- Holds 10 litres of crop spray under a drone and carries its battery and pump.
- Datum: ground level on the centre line; y to the rear.
- Hangs from clamps with soles at z = 228 and M6 bolts at (±147, ±69), 8 mm tubes round them. The bolt heads' washers, 18 mm across, bear at z = 210.
- Legs, 20 mm thick, pass at y = ±69, with axes at x = ±183 at z = 207 and ±156 at z = 292.
- Battery plate: four M4 screws at (±92, ±85), on top.
- Pump, 50 mm across, on a bracket with four M4 screws spaced 66 × 42 mm, at the front and sheltered.
- Separate filler and outlet necks with spigots of 84 and 28 mm. The filler must clear the body, whose nose ends at y = −167.
- Room: z 90 to 320, y −330 to 160.
- Must drain fully. Landing 3 g; sun and chemicals.
- 3,000 a year.

Crop chemicals point to HDPE. Sun makes the plain grade brittle, so the powder must be UV-stabilised. The shape is hollow, with recesses for pump, legs and bolts, and 3,000 a year is modest, so I choose rotational moulding: one seamless piece with a 3 mm wall. Its powder needs generous corners, hence 12 mm roundings on the main body.

The tank is 334 mm wide between the legs, with bays where they lean in. It clears each leg by 2.4 mm, at z = 219. A rotationally moulded width strays by 0.5 to 1%, or 0.8 to 1.7 mm a side, so a tank 338 mm wide, with a gap of only 0.5 mm, could rub on the legs. A snout reaches forward to y = −290 and puts the filler at y = −226, ahead of the body. The rear floor falls about 12° to a flat at z = 109, where the outlet is cut, so the last liquid runs there.

The pump sits in a recess on a face tilted 30°. Each bolt runs through a moulded tunnel, so it never meets liquid. M4 inserts go into blind pockets, 6 mm across and 9 deep; the wall grows round the pins that form them and stays unbroken. Only the two neck holes are cut.

The model, in FreeCAD:

```python
"""Tank."""

import math
import FreeCAD as App
import Part
from FreeCAD import Vector

DRAFT = 1
LEG_Y = 69
TANK_WALL, TANK_ROUND = 3, 12
TANK_TOP, TANK_BOTTOM = 292, 109
PUMP_FACE, PUMP_TILT = (0, -186, 195), 30
ARCH_R, ARCH_Z, ARCH_FLARE = 63, -32, 38  # the pump's recess
FILLER_Y, SNOUT_R, SNOUT_TOP, SNOUT_LIP, SNOUT_ARC = -226, 64, 276, 253, 48
KEEL, FLANK, SHOULDER = (42, -131, 121), (155, -84), (132, 247)  # the flanks clear the legs by 2.4
TANK_CORNERS = ((155, 92, 207), (155, 92, 215), (132, 100, 247), (70, 126, 207), (66, 122, 264), (53, -226, 264), (34, -62, 121), (52, 60, 148))
PLATFORM = (140, -138, 113)  # half width, front, back
FILLER_HOLE = 84
OUTLET_Y = -88
OUTLET_HOLE = 28
TANK_BOLT_X, LEDGE_Z, BOLT_SEAT_Z = 147, 228, 210
BUSH_D = 8
TANK_NUT_D = 6
TANK_NUT_L = 9
BRACKET_SCREWS = [(x, z) for x in (-33, 33) for z in (-37, -79)]  # down the pump face
SPARE_NUTS = [(x, 1) for x in (-26, 26)]
PLATE_SCREWS = [(x, y) for x in (-92, 92) for y in (-85, 85)]
TO_FRONT = App.Placement(Vector(), App.Rotation(Vector(1, 0, 0), 90))  # lays z along -y, y along +z


def sin(degrees):
    return math.sin(math.radians(degrees))


def cos(degrees):
    return math.cos(math.radians(degrees))


def tan(degrees):
    return math.tan(math.radians(degrees))


def at(x, y, z=0):
    return App.Placement(Vector(x, y, z), App.Rotation())


def placed(shape, placement):
    return shape.transformed(placement.toMatrix())


def rectangle(x0, x1, y0, y1):
    return [(x0, y0), (x1, y0), (x1, y1), (x0, y1)]


def inset(points, by):
    """An anticlockwise outline with each side moved inward."""
    moved = []
    for k, point in enumerate(points):
        a = (Vector(*point) - Vector(*points[k - 1])).normalize()
        b = (Vector(*points[(k + 1) % len(points)]) - Vector(*point)).normalize()
        step = by / (1 + a.dot(b))
        moved.append((point[0] - (a.y + b.y) * step, point[1] + (a.x + b.x) * step))
    return moved


def polygon(points):
    corners = [Vector(p) for p in points]
    return Part.Face(Part.makePolygon(corners + corners[:1]))


def polyhedron(outlines):
    shell = Part.Shell([polygon(outline) for outline in outlines])
    solid = Part.Solid(shell)
    if solid.Orientation == "Reversed":  # fillets need the shell itself to face outward
        shell.reverse()
        solid = Part.Solid(shell)
    return solid


def convex_hull(points):
    """The smallest convex solid around the points."""
    points = [Vector(p) for p in points]
    outlines = {}
    for i in range(len(points)):
        for j in range(i):
            for k in range(j):
                normal = (points[j] - points[i]).cross(points[k] - points[i])
                if normal.Length < 1e-6:
                    continue
                normal.normalize()
                heights = [normal.dot(p - points[i]) for p in points]
                if min(heights) < -1e-6 and max(heights) > 1e-6:
                    continue  # the plane runs through the solid
                flat = tuple(m for m, height in enumerate(heights) if abs(height) < 1e-6)
                if flat in outlines:
                    continue
                corners = [points[m] for m in flat]
                centre = sum(corners, Vector()) * (1 / len(corners))
                u = (corners[0] - centre).normalize()
                v = normal.cross(u)
                outlines[flat] = sorted(corners, key=lambda p: math.atan2((p - centre).dot(v), (p - centre).dot(u)))
    return polyhedron(outlines.values())


def drafted(points, z0, z1, draft=DRAFT, r=0):
    """A prism with this anticlockwise outline at z0, which narrows toward z1; r rounds its corners."""
    lean = abs(z1 - z0) * tan(draft)
    foot, head = [(x, y, z0) for x, y in points], [(x, y, z1) for x, y in inset(points, lean)]
    flanks = [(foot[k - 1], foot[k], head[k], head[k - 1]) for k in range(len(points))]
    prism = polyhedron([foot, head, *flanks])
    return prism.makeFillet(r - lean, [e for e in prism.Edges if abs(e.Vertexes[0].Z - e.Vertexes[-1].Z) > 0.01]) if r else prism


def turned(*profile):
    """The (radius, z) outline revolved about z."""
    return polygon([(x, 0, z) for x, z in profile]).revolve(Vector(), Vector(0, 0, 1), 360)


def boss(d, z0, z1, draft=DRAFT):
    """A round boss or core pin, d across at z0, which narrows toward z1."""
    return turned((0, z0), (d / 2, z0), (d / 2 - abs(z1 - z0) * tan(draft), z1), (0, z1))


def rod(d, z0, z1):
    return boss(d, z0, z1, 0)


def eased(solid, end, r):
    """With the edge of its lowest (0) or highest (-1) face rounded."""
    return solid.makeFillet(r, sorted(solid.Faces, key=lambda f: f.CenterOfMass.z)[end].Edges)


def drills(holes):
    """Each hole is its seat (z out of the face), its diameter and its depth."""
    return [placed(rod(d, 0.5, -depth), seat) for seat, d, depth in holes]


CORNERS = [App.Placement(Vector(), App.Rotation(Vector(0, 0, 1), side)) * at(0, y) for side in (0, 180) for y in (-LEG_Y, LEG_Y)]
PUMP = App.Placement(Vector(*PUMP_FACE), App.Rotation(Vector(1, 0, 0), PUMP_TILT))  # y into the tank, z up its face
TANK_NUT_SEATS = [PUMP * at(x, 0, z) * TO_FRONT for x, z in BRACKET_SCREWS + SPARE_NUTS] + [at(x, y, TANK_TOP) for x, y in PLATE_SCREWS]


def tank_core():
    """The sharp body that the centres of the tank's roundings lie on."""
    r, top = SNOUT_R - TANK_ROUND, SNOUT_TOP - TANK_ROUND
    run, rise = FILLER_Y - r - KEEL[1], SNOUT_LIP - KEEL[2]
    x, y = r * sin(SNOUT_ARC), FILLER_Y - r * cos(SNOUT_ARC)
    low = KEEL[2] + (y - KEEL[1]) * rise / run
    shoulder_y = y + (SHOULDER[0] - x) * (FLANK[1] - y) / (FLANK[0] - x)
    flank = [(*FLANK, z) for _, _, z in TANK_CORNERS[:2]] + [(SHOULDER[0], shoulder_y, SHOULDER[1]), (x, y, top), (x, y, low)]
    body = convex_hull([(side * p[0], *p[1:]) for p in (*TANK_CORNERS, *flank, KEEL) for side in (-1, 1)])
    # the round snout, between its flat top and the slope that rises from the keel
    tip = KEEL[1] + (top - KEEL[2]) * run / rise
    wedge = polygon([(-SNOUT_R, y, top), (-SNOUT_R, y, low), (-SNOUT_R, tip, top)]).extrude(Vector(2 * SNOUT_R, 0, 0))
    snout = Part.makeCylinder(r, TANK_TOP - KEEL[2], Vector(0, FILLER_Y, KEEL[2])).common(wedge)
    return body.fuse(snout).removeSplitter().Solids[0]


def pump_recess(wall):
    r = ARCH_R + wall * tan(45 - ARCH_FLARE / 2)
    recess = eased(boss(2 * r, -wall, 80, -ARCH_FLARE), 0, 14 + wall)
    recess = recess.common(Part.makeBox(400, 200, 200, Vector(-200, 0, -100)))
    section = min(recess.Faces, key=lambda f: f.CenterOfMass.y)
    recess = recess.fuse(section.extrude(Vector(0, -120, 0))).removeSplitter()
    return placed(recess, PUMP * TO_FRONT * at(0, ARCH_Z))


def bolt_bay(wall):
    r, tunnel, seat, corner = 10.5 + wall, BUSH_D / 2 + 1 + wall, BOLT_SEAT_Z + wall, 0.6 + 0.6 * wall
    return turned((0, seat - 40), (r + 2.8, seat - 40), (r, seat - corner), (r - corner, seat), (tunnel, seat), (tunnel + 0.8, LEDGE_Z + 5), (0, LEDGE_Z + 5))


def middle(edge):
    return edge.valueAt((edge.FirstParameter + edge.LastParameter) / 2)


def rim(solid, recess):
    """The edges where the recess breaks through the surface of the solid."""
    skin, creases = recess.Shells[0], Part.Compound(recess.Edges)
    edges = []
    for edge in solid.Edges:
        if edge.Degenerated:
            continue
        point = Part.Vertex(middle(edge))
        if skin.distToShape(point)[0] < 1e-3 and creases.distToShape(point)[0] > 1e-3:
            edges.append(edge)
    return sorted(edges, key=lambda e: middle(e).dot(Vector(9, 3, 1)))


def tank_form(wall):
    """The tank's outside, or with a wall its inside."""
    half, front, back = PLATFORM
    platform = drafted(inset(rectangle(-half, half, front, back), wall / cos(18)), SHOULDER[1], TANK_TOP - wall, 18, r=36 - wall)
    recess = pump_recess(wall)
    form = tank_core().makeOffsetShape(TANK_ROUND - wall, 1e-4, inter=True, join=0)
    form = form.cut(recess)
    form = form.makeFillet(8 - wall, rim(form, recess))
    form = form.fuse(eased(platform, -1, 9 - wall)).removeSplitter()
    for k, corner in enumerate(CORNERS):  # bays for clamp and bolt head, and the bolt's tunnel
        seat = corner * at(TANK_BOLT_X, 0)
        outline = inset(rectangle(-18, 50, *((-22, 90) if k % 2 else (-90, 22))), -wall)
        bay = eased(drafted(outline, TANK_TOP + 1, LEDGE_Z - wall, 5, r=12 + wall), 0, 2 + wall)
        form = form.cut(placed(bay, seat))
        form = form.cut(placed(bolt_bay(wall), seat))
    return form


FILLER_SEAT = at(0, FILLER_Y, SNOUT_TOP)
OUTLET_NECK_SEAT = App.Placement(Vector(0, OUTLET_Y, TANK_BOTTOM), App.Rotation(Vector(1, 0, 0), 180))
TANK_HOLES = [(FILLER_SEAT, FILLER_HOLE, 8), (OUTLET_NECK_SEAT, OUTLET_HOLE, 8)]


def tank_moulding(wall):  # the inserts are set in blind pockets rather than moulded in
    """The wall grows over the pin of each pocket, and stays whole."""
    pin = eased(rod(TANK_NUT_D + 2 * wall, -TANK_NUT_L - wall, 1), 0, 0.5 + wall)
    return tank_form(wall).cut([placed(pin, seat) for seat in TANK_NUT_SEATS])


blank = tank_moulding(0).cut(tank_moulding(TANK_WALL))
holes = TANK_HOLES

result = blank.cut(drills(holes))
Part.show(result)
```
